- Job: upright lengthwise plate in the steel frame of a 1,000 kg rack-carrying vehicle. It ties the base to the lift plate. 400 a year, indoor use.
- Heights are from the floor, lengths from the vehicle's middle.
- Base plate top at 46.4 mm; lift plate underside at 245.1 mm; cross bulkheads at ±449.2 mm.
- Two horizontal caster seats, 7.94 mm thick with undersides at 140 mm, meet its outer face, centred at ±337 mm. Each brings up to 5.3 kN.
- A sprung drive at the middle pushes the lift plate up with 780 N. Its 60 mm square motor passes through the web with its axis at 75 mm and moves ±10 mm.
- Panel switches need the space beyond ±403 mm and above 192 mm.
- A cable duct runs along the inside at 195 mm; leads must cross to the outside.

The web is a flat profile with many openings, so it is laser-cut from 4.76 mm S235 and welded in.

Tabs 40 mm wide at ±190 mm enter the base and the lift plate and locate it. Slots of 30.4 × 8.3 mm, two for each caster seat, set the seats' height without measuring.

The motor rises to 75 + 30 + 10 = 115 mm, and the middle notch, 100 mm wide with its top at 140 mm, clears it by 25 mm. That leaves 105 mm of depth. The spring force bends it with 780 N × 674 mm / 4 = 131 N m, which is 15 MPa in the web alone.

The top corners are cut away for the switches. Windows of 110 × 64 mm let leads through, and two of 120 × 80 mm lie lower down. Two M4 holes at ±200 mm hold the duct.

The model, in CadQuery:

```python
"""Web, drawn lying flat: X runs along the vehicle from its middle, Y is the height from the floor, Z the thickness."""

import cadquery as cq

thin, base_t, thick = 4.76, 6.35, 7.94
base_z, shelf_z = 40, 253  # underside of the base plate, top of the lift plate
floor_z = base_z + base_t
web_top = shelf_z - thick
bulkhead_y = 454
tab, tab_h, tab_play = 40, 4, 0.2
web_tab_ys = [-190, 190]
switch_notch = (270, 403, 192)  # where the room behind the panels begins: across the vehicle (not used here), along it, and its height
motor_notch = (100, 140)  # width, top
side_window = (324, 190, 110, 64)  # its middle along the vehicle and in height, then its own length and height: leads of the lamps
caster_y = 337
caster_h = 140
seat_tab = 30
seat_tab_ys = (-60, 60)
duct_z = 195
duct_screws = (-200, 200)


def upright(start, end, tabs):
    """A plate between the base and the lift plate, with tabs into both."""
    middle = (floor_z + web_top) / 2
    plate = (
        cq.Workplane("XY")
        .center((start + end) / 2, middle)
        .rect(end - start, web_top - floor_z)
        .extrude(thin)
    )
    tongues = (
        cq.Workplane("XY")
        .pushPoints([(place, middle) for place in tabs])
        .rect(tab, web_top - floor_z + 2 * tab_h)
        .extrude(thin)
    )
    return plate.union(tongues)


def rounded(points, length, height, radius):
    """Round-cornered openings, as solids to cut away."""
    return (
        cq.Workplane("XY")
        .pushPoints(points)
        .rect(length, height)
        .extrude(thin)
        .edges("|Z")
        .fillet(radius)
    )


half = bulkhead_y - thin
ways = (1, -1)

seat_slots = (
    cq.Workplane("XY")
    .pushPoints([(way * caster_y + y, caster_h + thick / 2) for way in ways for y in seat_tab_ys])
    .rect(seat_tab + 2 * tab_play, thick + 2 * tab_play)
    .extrude(thin)
)
screw_holes = (
    cq.Workplane("XY")
    .pushPoints([(y, duct_z) for y in duct_screws])
    .circle(4 / 2)
    .extrude(thin)
)

web = (
    upright(-half, half, web_tab_ys)
    .cut(rounded([(0, motor_notch[1] - 100)], motor_notch[0], 200, 20))
    .cut(rounded([(way * (switch_notch[1] + 50), switch_notch[2] + 50) for way in ways], 100, 100, 12))
    .cut(rounded([(way * side_window[0], side_window[1]) for way in ways], *side_window[2:], 15))
    .cut(rounded([(way * 145, 110) for way in ways], 120, 80, 20))
    .cut(seat_slots)
    .cut(screw_holes)
)

result = web
```
